- Hides the axle nut and the web of a mower's 200 mm drive wheel, and keeps grass from packing in there.
- Datum: the wheel web's outer face near the rim; distances run outward along the axle.
- The rim's inner wall has a radius of 87.3 mm. Inside radius 75 mm the web lies 6 mm deeper.
- The axle ends at 7 mm; its nut is 15 mm across and ends at 6.2 mm.
- A separate trim ring, 85 to 88.2 mm in radius, presses down on the cover at 6 mm. Its five hooks, 10 mm wide and equally spaced, pass the cover's edge into the web.
- Nothing beyond 15 mm, where the mower's side ends.
- It scrapes along walls and stands in full sun.
- Visible part; 60,000 a year.

The trim ring does the holding, so the cover needs no fasteners of its own. A flange of 86.9 mm radius stands on the web and ends at 6 mm, right under the ring. It leaves 0.4 mm to the rim. Five notches, 10.6 mm wide, let the hooks through and stop the cover from turning.

The face lies at 10 mm with a 2 mm wall, which leaves 1 mm over the axle's end. A flat disc of this size would drum and show every sink mark. Five twisted pockets, 8 mm deep with a low rib in each, stiffen it and make the spokes. They start outside the nut, where the deeper web leaves room for them. A small raised cap marks the centre; at 11.6 mm it is the outermost point.

ASA keeps its black in sunlight. Moulding gives the pockets for nothing at this volume, and the whole shape draws along the axle.

The model, in CadQuery:

```python
"""Wheel cover. z runs outward along the axle from the mower's middle; the datum, the web's outer face near the rim, lies at z = 178."""

import math
import cadquery as cq

WHEEL_FACE = 188
WHEEL_WEB_S = 178
RING_R = (85, 88.2)
RING_S = 184
HOOKS = 5
HOOK_W = 10
SPOKES, SPOKE_START = 5, 66
POCKET_TOP = [(81, 0), (82, 15), (81, 30), (55, 55), (23, 38), (23, -18)]
POCKET_LOW = [(76, 5), (76.5, 15), (76, 26), (52, 30), (30, 28), (30, -2)]
POCKET_DEPTH, CAP_R = 8, 14


def polar(r, degrees):
    return r * math.cos(math.radians(degrees)), r * math.sin(math.radians(degrees))


def outline(corners, grow=0, z=0):
    """A counterclockwise polygon of corners (x, y) at height z, grown all round."""
    points = [cq.Vector(x, y, z) for x, y in corners]
    count = len(points)
    tips = []
    for k in range(count):
        a, b = (points[k] - points[k - 1]).normalized(), (points[(k + 1) % count] - points[k]).normalized()
        tips.append(points[k] + cq.Vector(a.y + b.y, -a.x - b.x, 0) * (grow / (1 + a.dot(b))))
    return cq.Wire.makePolygon(tips, close=True)


def turned(profile, angle=360):
    """A profile (radius, z) turned about the axle, from +x."""
    return cq.Workplane("XZ").polyline(profile).close().revolve(angle, (0, 0, 0), (0, 1, 0))


def sector(profile, width, r):
    """A length of a turned profile, centred on +x."""
    angle = math.degrees(width / r)
    return turned(profile, angle).rotate((0, 0, 0), (0, 0, 1), -angle / 2)


def pocket(depth):
    """One of the cover's twisted pockets, grown by depth."""
    top, low = ([polar(r, a) for r, a in points] for points in (POCKET_TOP, POCKET_LOW))
    return cq.Workplane(obj=cq.Solid.makeLoft([
        outline(low, 0.55 * depth, WHEEL_FACE - POCKET_DEPTH - depth),
        outline(top, 0.55 * depth, WHEEL_FACE + 0.2 - 0.6 * depth),
    ], True))


def around(body, count, start=0):
    """Copies of a body, spaced evenly about the axle."""
    solid = body.val()
    return cq.Workplane("XY").polarArray(0, start, 360, count).eachpoint(lambda loc: solid.moved(loc))


def make_wheel_cover():
    face, edge, wall = WHEEL_FACE, RING_R[0] - 0.3, 2
    cover = turned([(0, face - wall), (edge - wall, face - wall), (edge - wall + 0.1, WHEEL_WEB_S), (edge + 2.2, WHEEL_WEB_S), (edge + 2.1, RING_S), (edge, RING_S), (edge - 0.1, face - 0.6), (edge - 0.7, face), (0, face)])
    rib = (
        cq.Workplane("XY", origin=(53, 0, face - POCKET_DEPTH - 0.5))
        .rect(43.6, 5.6)
        .workplane(offset=2)
        .rect(41, 3)
        .loft(ruled=True)
    )
    cap = turned([(0, face - 1), (CAP_R + 3, face - 1), (CAP_R, face + 1.6), (CAP_R - 1.5, face + 1.6), (CAP_R - 2, face + 1), (0, face + 1)])
    notch = sector([(edge - 0.3, WHEEL_WEB_S - 1), (edge + 4, WHEEL_WEB_S - 1), (edge + 4, face + 1), (edge - 0.45, face + 1)], HOOK_W + 0.6, RING_R[0])
    return (
        cover
        .union(around(pocket(wall), SPOKES, SPOKE_START))
        .cut(around(pocket(0), SPOKES, SPOKE_START))
        .union(around(rib, SPOKES, SPOKE_START + 15))
        .union(cap)
        .cut(around(notch, HOOKS))
    )


result = make_wheel_cover()
```
